- Job: the last upper link over the little finger of a hand exoskeleton. It also stops the finger's middle joint both ways.
- Datum: rear pin at (0, 0), front pin at (49, 0), z away from the finger. Both are M2.
- Rear: it sits in a 7 mm gap and takes a 2.6 mm tongue in its middle.
- Front: it straddles a tip strut 6.6 mm wide, which holds a 2.6 mm stay. Both swing below the link.
- The strut carries a crossbar 10.4 mm wide, 16 to 20.5 mm from the front pin.
- Finger straight: the bar's front face lies 3 mm rearward of a line from the front pin, turned 95° downward from the direction of the rear pin. It must stop there.
- Finger bent: the bar's other face is parallel to the axis, 3.5 mm below it. It must stop there too.
- Stall load on the straight stop: 2.4 N m.
- 20 a year.

One link has to catch the crossbar on both sides, so I let its front end grow into a jaw. The belly, 3.5 mm below the axis, is one stop. Two hooks that reach 20 mm down from the front pin are the other.

The hooks are the ends of the fork's own cheeks, each 1.7 mm thick with 7 mm between them, so the strut and stay swing inside. At about 18 mm radius, 2.4 N m puts 130 N on the pair. A cut from the throat to the eye is 14.6 mm deep, so the stress is 6 x 2,400 / (3.4 x 14.6²) = 20 MPa. The pin hole and the corners raise that, and the throat gets 3 mm radii.

The beam deepens from 4.5 mm at the rear to 10.5 mm near the jaw, as its bending grows. A pocket in each side leaves a 2.6 mm web and saves weight. I print it in resin with the supports on its back, clear of the stop faces, and drill the pin holes in line.

CAD program (build123d, mm):

```python
"""Little front link. F to K: an I-beam that deepens toward K, where each cheek hangs down and ends in a hook for the tip strut's crossbar."""

import functools
import math
from build123d import *

LEAD_IN = 0.3
PLAY = 0.2  # at each side of a tongue in its fork
PIVOT_HOLE = 2.1
EYE_D = 6
TONGUE_W, BAR_W, FORK_W = 2.6, 6.6, 10.4  # the three layers of a knuckle, one inside the other
BAR_DEPTH = 4.5
LEVER_W = 4
LEVER_ARM_W = 6
FORK_REACH = 5.2
SLOT_REACH = 8.5
CLOSED = 102
ROD_OUT = 10
SPAN = CLOSED + ROD_OUT
REAR_Z, RISE = 25, 5  # height of the rear eyes and slope of the actuators
LEVER_X, ROCKER_X, PIVOT_Z = 144, 167, 27
LEVER_TOP = {"Little": (87.5, 92), "Ring": (87.5, 92), "Middle": (83, 94), "Index": (87.5, 92), "Thumb": (97, 41.5)}
THUMB_RISE, THUMB_LEVER = 4, (146, -0.5)
THUMB_ROCKER, THUMB_KNUCKLE, THUMB_SPREAD = (167.5, 12.5), (189.5, 2.5), 29
LINKS = {
    "Little": dict(DE=56, EF=45, FK=49, CG=20, GH=33, GE=44, FI=56, KJ=28, KL=35),
    "Ring": dict(DE=56, EF=56, FK=58, CG=25, GH=39, GE=45, FI=60, KJ=33, KL=40),
    "Middle": dict(DE=60, EF=61, FK=66, CG=25, GH=41, GE=47, FI=62, KJ=35, KL=41),
    "Index": dict(DE=55, EF=53, FK=60, CG=25, GH=36, GE=45, FI=59, KJ=32, KL=41),
    "Thumb": dict(DE=53, EF=52, FJ=48, CG=20, GH=23, GE=31, FI=32),
}
JOINT_OPEN = -2
PIP_SHUT = 82
DIP_SHUT = 45
QUADRANT_IN = 16
QUADRANT_R = 20.5
LINK_BACK = 7
LINK_BELLY = 3.5
THROAT_R, THROAT_FILLET = 14, 3  # the gap between belly and hooks has round corners
WEB_EDGE = ((FORK_REACH, 2), (11, 6))
POCKET_FROM, POCKET_SHORT, POCKET_RIM, POCKET_WEB = 13, 3, 1.8, 2.6  # a pocket in each side of the front link
HOOK_FRONT = ((20, 3.5), (13, 7.5))  # a hook's front edge, along and across the stay that lies against the crossbar
KNUCKLE_X = {"Little": 174, "Ring": 180, "Middle": 182, "Index": 177}
SEGMENTS = {"Little": (38, 18, 7), "Ring": (50, 22, 7), "Middle": (58, 25, 7), "Index": (51, 27, 7), "Thumb": (40, 33)}
RADII = {"Little": (11, 11, 10, 8.5), "Ring": (12, 12, 11, 9.5), "Middle": (12, 12, 11, 9.5), "Index": (12, 12, 11, 9.5), "Thumb": (11, 10.5, 9.5)}
REST_BEND = 8  # of the middle joints
PIN_LIFT = 5.5
SADDLES = {
    "Little": ((6, 36, 10.5, 19), (1, 16, 6), (0.5, 11, 3.5)),
    "Ring": ((10.5, 49, 15.5, 24), (0.5, 19, 5.5), (0.5, 13, 4)),
    "Middle": ((13, 54, 17.5, 26), (3, 23.5, 8.5), (0.5, 13, 4)),
    "Index": ((8, 45, 11.5, 20), (2.5, 23.5, 7.5), (0.5, 13, 4)),
    "Thumb": ((7.5, 38, 11.5, 20), (5.5, 37, 19)),
}
THUMB_PIN_LIFT = 9  # the thumb's first saddle carries both pins on a block


def polar(origin, angle, along, up=0):
    c, s = math.cos(math.radians(angle)), math.sin(math.radians(angle))
    return origin[0] + along * c - up * s, origin[1] + along * s + up * c


def heading(a, b):
    return math.degrees(math.atan2(b[1] - a[1], b[0] - a[0]))


def apex(a, from_a, b, from_b):
    """Where two links from a and b meet, to the left of the line a-b."""
    base = math.dist(a, b)
    along = (from_a ** 2 - from_b ** 2 + base ** 2) / (2 * base)
    return polar(a, heading(a, b), along, math.sqrt(from_a ** 2 - along ** 2))


def saddle_pins(digit, segment):
    lift = THUMB_PIN_LIFT if (digit, segment) == ("Thumb", 0) else PIN_LIFT
    return [(x, RADII[digit][segment] + lift) for x in SADDLES[digit][segment][2:]]


@functools.cache
def chain(digit):
    """Every pivot of one digit, worked out from its link lengths; "bend" holds the direction of each segment."""
    link, length, thumb = LINKS[digit], SEGMENTS[digit], digit == "Thumb"
    if thumb:
        p = dict(R=(0, 0), B=THUMB_LEVER, C=THUMB_ROCKER, M=THUMB_KNUCKLE, rise=THUMB_RISE, bend=[THUMB_SPREAD])
    else:
        p = dict(R=(0, REAR_Z), B=(LEVER_X, PIVOT_Z), C=(ROCKER_X, PIVOT_Z), M=(KNUCKLE_X[digit], 0), rise=RISE, bend=[0, -REST_BEND])
    p["A"], p["D"] = polar(p["R"], p["rise"], SPAN), LEVER_TOP[digit]
    p["H"], p["I"] = (polar(p["M"], p["bend"][0], *pin) for pin in saddle_pins(digit, 0))
    p["P"] = polar(p["M"], p["bend"][0], length[0])
    p["G"] = apex(p["C"], link["CG"], p["H"], link["GH"])
    p["E"] = apex(p["D"], link["DE"], p["G"], link["GE"])
    p["F"] = apex(p["E"], link["EF"], p["I"], link["FI"])
    if not thumb:
        p["J"], p["Q"] = polar(p["P"], -REST_BEND, *saddle_pins(digit, 1)[0]), polar(p["P"], -REST_BEND, length[1])
        p["K"] = apex(p["F"], link["FK"], p["J"], link["KJ"])
    top, last, joint = "FJP" if thumb else "KLQ"
    pin = saddle_pins(digit, -1 + len(length))[0]
    p[last] = apex(p[top], link[top + last], p[joint], math.hypot(*pin))
    p["bend"].append(heading(p[joint], p[last]) - heading((0, 0), pin))
    p["T"] = polar(p[joint], p["bend"][-1], length[-1] + RADII[digit][-1])
    return p


def swung(pin, joint, bend):
    return polar(joint, heading(joint, pin) - bend, math.dist(joint, pin))


def third_knuckle(finger, pip, dip):
    """How far the front link and the second stay lie behind the tip strut, with the wearer's joints bent so far.
    The first angle follows the middle joint, and the second only the end joint."""
    p, link = chain(finger), LINKS[finger]
    stay_pin, strut_pin = swung(p["J"], p["P"], pip), swung(swung(p["L"], p["Q"], dip), p["P"], pip)
    top = apex(stay_pin, link["KJ"], strut_pin, link["KL"])
    return [(heading(top, strut_pin) - heading(top, pin)) % 360 for pin in (apex(p["I"], link["FI"], top, link["FK"]), stay_pin)]


def corners(sketch, *points):
    return [v for v in sketch.vertices() if any(math.dist((v.X, v.Y), p) < 0.01 for p in points)]


def bore(diameter, length):
    """A hole along Y with a lead-in at both mouths."""
    r, half = diameter / 2, length / 2
    with BuildPart() as tool:
        with BuildSketch():
            Polygon((0, -half - 1), (r + LEAD_IN, -half - 1), (r + LEAD_IN, -half), (r, LEAD_IN - half), (r, half - LEAD_IN),
                    (r + LEAD_IN, half), (r + LEAD_IN, half + 1), (0, half + 1), align=None)
        revolve(axis=Axis.Y)
    return tool.part


def plan(widths):
    """A link seen along Z: its width at each x, with the changes blended."""
    edge = [(x, w / 2) for x, w in widths]
    with BuildSketch() as outline:
        Polygon(*[(x, -y) for x, y in edge], *edge[::-1], align=None)
        if len(edge) > 2:
            fillet(corners(outline, *edge[1:-1], *[(x, -y) for x, y in edge[1:-1]]), 6)
    return outline.sketch


def slot(width, reach, eye=EYE_D):
    """The gap of a fork round a pin at the origin, running toward +X, flared at its mouth."""
    y, lip = width / 2, eye / 2
    side = [(-lip - 1, y + LEAD_IN), (-lip, y + LEAD_IN), (2 * LEAD_IN - lip, y), (reach, y)]
    with BuildSketch() as gap:
        Polygon(*[(x, -v) for x, v in side], *side[::-1], align=None)
        fillet(corners(gap, (reach, y), (reach, -y)), 0.5)
    return gap.sketch


def mouth(width, eye=EYE_D, reach=None):
    """The lead-in of a fork that stands open toward +Z, round a pin along Y; its cheeks may reach beyond its eye."""
    with BuildPart() as tool:
        extrude(Rot(0, 90, 0) * slot(width, 0, 2 * reach if reach else eye), amount=eye / 2, both=True)
    return tool.part


def taper(a, radius_a, b, radius_b):
    """An arm with round ends between two pins."""
    angle, lean = heading(a, b), math.degrees(math.asin((radius_a - radius_b) / math.dist(a, b)))
    with BuildSketch() as arm:
        Polygon(polar(a, angle - 90 + lean, radius_a), polar(b, angle - 90 + lean, radius_b),
                polar(b, angle + 90 - lean, radius_b), polar(a, angle + 90 - lean, radius_a), align=None)
        for centre, radius in ((a, radius_a), (b, radius_b)):
            with Locations(centre):
                Circle(radius)
    return arm.sketch


NARROW_GAP, WIDE_GAP, LEVER_GAP, HUB_GAP = (width + 2 * PLAY for width in (TONGUE_W, BAR_W, LEVER_W, LEVER_ARM_W))
NARROW_FORK, WIDE_FORK = [(NARROW_GAP, SLOT_REACH)], [(WIDE_GAP, FORK_REACH), (NARROW_GAP, SLOT_REACH)]


def shaped_bar(length, *outline):
    """A link seen from the side: two eyes, and that outline between them."""
    with BuildSketch() as side:
        Polygon(*outline, align=None)
        with Locations((0, 0), (length, 0)):
            Circle(EYE_D / 2)
    return side.sketch


def forked_link(length, side, widths, first_slots=(), last_slots=()):
    """A link along X between two eyes, with their pins along Y."""
    with BuildPart() as link:
        extrude(Plane.XZ * side, amount=FORK_W, both=True)
        extrude(plan(widths), amount=length, both=True, mode=Mode.INTERSECT)
        for width, reach in first_slots:
            extrude(slot(width, reach), amount=EYE_D, both=True, mode=Mode.SUBTRACT)
        for width, reach in last_slots:
            extrude(Pos(length, 0) * Rot(0, 0, 180) * slot(width, reach), amount=EYE_D, both=True, mode=Mode.SUBTRACT)
        for x, (_, width) in ((0, widths[0]), (length, widths[-1])):
            with Locations((x, 0, 0)):
                add(bore(PIVOT_HOLE, width), mode=Mode.SUBTRACT)
    return link.part


def on_circle(centre, direction, radius, offset):
    """Where a line that runs in that direction, so far to the left of the centre, meets a circle."""
    return polar(centre, direction, math.sqrt(radius ** 2 - offset ** 2), offset)


finger = "Little"

length, eye = LINKS[finger]["FK"], EYE_D / 2
pin, neck, waist = (length, 0), length - QUADRANT_IN - 1.5, length - QUADRANT_R - 3.5
hook, shut = (180 + third_knuckle(finger, pip, 0)[0] - third_knuckle(finger, 0, DIP_SHUT)[1] for pip in (JOINT_OPEN, PIP_SHUT))
throat = [on_circle(pin, 180, THROAT_R, LINK_BELLY), on_circle(pin, hook, THROAT_R, -eye)]
with BuildSketch() as side:
    add(shaped_bar(length, (0, -BAR_DEPTH / 2), (waist, -LINK_BELLY), *throat, polar(pin, hook, HOOK_FRONT[0][0], -eye),
                   *[polar(pin, hook, *at) for at in HOOK_FRONT], (length + eye - 0.5, 0), (length, eye), (neck, LINK_BACK), (waist, LINK_BACK), (0, BAR_DEPTH / 2)))
    fillet(corners(side, *throat), THROAT_FILLET)
with BuildPart() as link:
    add(forked_link(length, side.sketch, [(-EYE_D, BAR_W), (waist, BAR_W), (neck, FORK_W), (length + QUADRANT_R, FORK_W)], NARROW_FORK, WIDE_FORK[1:]))
    with BuildSketch(Plane.XZ):  # room for the quadrant between the cheeks
        far, web = QUADRANT_R + 2, [polar(pin, 180, *at) for at in WEB_EDGE]
        Polygon((web[0][0], far), *web, (neck, web[1][1]), (neck, -far), (length + far, -far), (length + far, far), align=None)
    extrude(amount=WIDE_GAP / 2, both=True, mode=Mode.SUBTRACT)
    with BuildSketch(Plane.XZ):  # and for the stay, with the finger right shut
        Polygon(pin, *[polar(pin, shut, r, -eye - LEAD_IN) for r in (0, far)], (length, -far), align=None)
    extrude(amount=NARROW_GAP / 2, both=True, mode=Mode.SUBTRACT)
    with Locations(Pos(length, 0, 0) * Rot(0, 90 - hook, 0)):
        add(mouth(WIDE_GAP, EYE_D + 2, HOOK_FRONT[0][0]), mode=Mode.SUBTRACT)
    depth, rise = LINK_BACK + LINK_BELLY - BAR_DEPTH, (LINK_BACK - LINK_BELLY) / 2
    pocket = [v for u in (POCKET_FROM, waist - POCKET_SHORT) for v in ((u, rise * u / waist), (BAR_DEPTH + depth * u / waist) / 2 - POCKET_RIM)]
    for way in (-1, 1):
        extrude(Plane.XZ.offset(way * POCKET_WEB / 2) * taper(*pocket), amount=BAR_W, dir=(0, -way, 0), mode=Mode.SUBTRACT)

result = link.part
```
